A robot lifts steel-bottomed carts from below, and the cart should rest on four of these and touch nothing else. Each lies on a flat painted steel sheet, which is the datum for height and has one 9 mm hole beneath the part. Around it stand a rim and two sensors, all 6 mm high; the cart's bottom should be carried no more than 10 mm above the sheet. Measured from the part's centre, a screw head lies 27 mm toward the robot's middle line and a metal stud 58 mm away from it; lengthwise there is 33 mm to a sensor on one side and 58 mm to the rim on the other. A badly placed load under braking puts up to 800 N on one of them, and pushes it sideways. Oil and cleaning agents may drip on it. The year's need is 800.

Rubber grips the cart's steel when the robot brakes and evens out a bottom that isn't quite flat. NBR stands up to oil.

The pad is 8 mm thick, 2 mm proud of everything round it. On 40 × 62 mm, 800 N makes 0.32 MPa. With a modulus of about 5 MPa the rubber gives about half a millimetre, so the cart stays clear of rim and sensors.

The plan size fills the room without touching: 20 mm to each side against 27, and 31 mm lengthwise against 33.

There is no hole and no metal insert. The underside is plain, so it can be bonded to the sheet all round the hole there, and no screw head can wear through to the cart. The corners are rounded to 2 mm.

A simple knife cuts this from 8 mm sheet, so it needs no mould.

The model, in CadQuery:

```python
"""Deck pad."""

import cadquery as cq

PAD_T = 8
PAD = (40, 62)

pad = (
    cq.Workplane("XY")
    .box(PAD[0], PAD[1], PAD_T, centered=(True, True, False))
    .edges("|Z")
    .fillet(2)
)

result = pad
```
